Six ultrasonic sensors look out through the bumper ring of an indoor robot. Each needs a holder that moves with the ring.

Radii are from the robot's axis and heights from the underside of the ring's 5 mm metal hoop.

- Hoop: radius 270 to 284 mm, with two M3 threads at radius 276, 15 mm either side of the sensor.
- Sensor: 16 mm diameter, 17 mm long, 8 g, axis level at −22 mm, front at radius 284. Its 10 mm wide socket stands on top, between radius 270 and 278 and up to −10.5 mm.
- Ring wall: inner face at about radius 285, with a 20 mm hole for the sensor. A lamp strip on it reaches in to radius 283 between −2 and −12 mm.
- When the bumper is hit, the holder travels 20 mm inward over a base plate whose top is at −35 mm.

Quantity: 240 a year. Dry indoor air, light knocks.

The load is an 8 g sensor, so shape and clearance decide. Printed PA12 gives hanger, saddle and flange in one piece without tooling.

A 12 × 40 × 3 mm flange lies under the hoop, with two 3.4 mm holes for screws from below. A 3 mm hanger drops from its outer edge and surrounds the front of the sensor as a closed ring. It ends at radius 282, 1 mm inside the lamp strip.

Behind the hanger the holder is an open saddle that rises 4 mm above the sensor's axis. It wraps the sensor past its middle, yet leaves the socket free. The bore is 16.2 mm and runs right through, so the sensor slides in from behind and is bonded.

The wall under the sensor is about 2.4 mm. The lowest point is then at −32.5 mm and passes over the base plate with 2.5 mm to spare.

CAD program (OpenSCAD, mm):

```openscad
// Sonar holder. Hangs under the hoop, whose underside is z = 0, and is screwed on from below; the sonar slides into its saddle from behind.

$fn = 96;
eps = 0.01;

RING_HOLE_D = 540;
CLEAR_3 = 3.4;  // clearance hole
BASE_LOW = 40;
SONAR_D = 16;
SONAR_L = 16;
SONAR_Z = 58;
HOLDER_WALL = 2.5;
SENSOR_R = 276;
SENSOR_FLANGE = [12, 40, 3];
SENSOR_SCREWS = [-15, 15];
MOUNT_H = 40;
HOOP_LOW = BASE_LOW + MOUNT_H;
HOOP_INNER = RING_HOLE_D / 2;

face = SENSOR_R + SENSOR_FLANGE[0] / 2;
axis = SONAR_Z - HOOP_LOW;
half = SONAR_D / 2 + HOLDER_WALL;
hanger = face - SENSOR_FLANGE[2];

module holder() {
    rotate([90, 0, 0])
        linear_extrude(2 * half, center = true)
            polygon([
                [HOOP_INNER, axis - half],
                [face, axis - half],
                [face, 0],
                [hanger, 0],
                [hanger, axis + 4],
                [HOOP_INNER, axis + 4]
            ]);
    translate([SENSOR_R - SENSOR_FLANGE[0] / 2, -SENSOR_FLANGE[1] / 2, -SENSOR_FLANGE[2]])
        cube(SENSOR_FLANGE);
}

difference() {
    holder();

    translate([face - SONAR_L, 0, axis])
        rotate([0, 90, 0])
            cylinder(d = SONAR_D + 0.2, h = SONAR_L + eps);

    for (y = SENSOR_SCREWS)
        translate([SENSOR_R, y, -SENSOR_FLANGE[2] - eps])
            cylinder(d = CLEAR_3, h = SENSOR_FLANGE[2] + 2 * eps);
}
```
